- Job: bring 230 V and 2.6 A from a wire in the cool case to a thin heating foil at about 500 °C.
- Quantity: two per heater, 20,000 a year.
- Datum: the foil's underside is z = 0, and y = 0 lies midway between the two terminals.
- The foil has round contact pads 11 mm across, centred at y = ±7.5. A mica sheet 0.5 mm thick covers its underside, with a 9 mm window at each pad.
- A ceramic bush runs from z = -0.5 to -25.5. It has two slots at y = ±5, each 5.4 mm in x and 1.6 mm in y, with round ends. Its flat top is pressed upward and can clamp what lies in the window.
- The wire ends in a push-on receptacle for a 4.8 x 0.5 mm tab. Its dimple engages 3.2 mm from the tab's tip.

The terminal must carry current well but heat badly. Stainless 304 strip suits that: over the 34 mm blade it passes about 16 × 2.4 × 10⁻⁶ × 450 / 0.034 = 0.5 W. Copper would pass over twenty times as much into the receptacle. The price is about 0.01 Ω, or 2.6² × 0.01 = 0.07 W.

- **Blade.** It is 4.8 x 0.5 mm throughout, so its end is the push-on tab itself. At 34 mm it leaves 8.5 mm below the bush for the receptacle. A 1.4 mm hole sits 3.2 mm from the tip for the dimple.
- **Foot.** Bent out 5 mm, it lies within the mica's window and is welded to the foil. It is as thick as the mica, so the bush clamps it flush.
- **Bend.** The inside radius of 0.5 mm ends 0.75 mm from the blade's middle, within the slot's half-width of 0.8 mm, so the bush's edge clears it, but for a touch of about 0.02 mm at the slot's round ends.

Each piece is pierced and blanked in one stroke, then bent.

The part in CadQuery (millimetres):

```python
"""Heater terminal. Its foot is welded to the foil, at z = 0; the blade reaches into the cool case as a push-on tab.

Here y = 0 is the blade's middle, which sits at y = 5 from the brief's datum; the second terminal is turned by 180 degrees about z and sits at y = -5.
"""

import cadquery as cq

BLADE_W, BLADE_T, BLADE_L, BLADE_FOOT, BLADE_TIP, BLADE_HOLE, DETENT = 4.8, 0.5, 34, 5, 0.8, 1.4, 3.2  # 4.8 x 0.5 push-on tab, DIN 46244

face = BLADE_T / 2
terminal = (
    cq.Workplane("YZ")
    .polyline([(-face, -BLADE_L), (face, -BLADE_L), (face, -BLADE_T), (BLADE_FOOT, -BLADE_T), (BLADE_FOOT, 0), (-face, 0)])
    .close()
    .extrude(BLADE_W / 2, both=True)
    .edges(cq.selectors.NearestToPointSelector((0, face, -BLADE_T)))
    .fillet(BLADE_T)
    .edges(cq.selectors.NearestToPointSelector((0, -face, 0)))
    .fillet(2 * BLADE_T)
    .edges("(|Y and <Z) or (|Z and >Y)")
    .fillet(BLADE_TIP)
)
hole = cq.Workplane("XZ", origin=(0, 0, DETENT - BLADE_L)).circle(BLADE_HOLE / 2).extrude(1, both=True)

result = terminal.cut(hole)
```
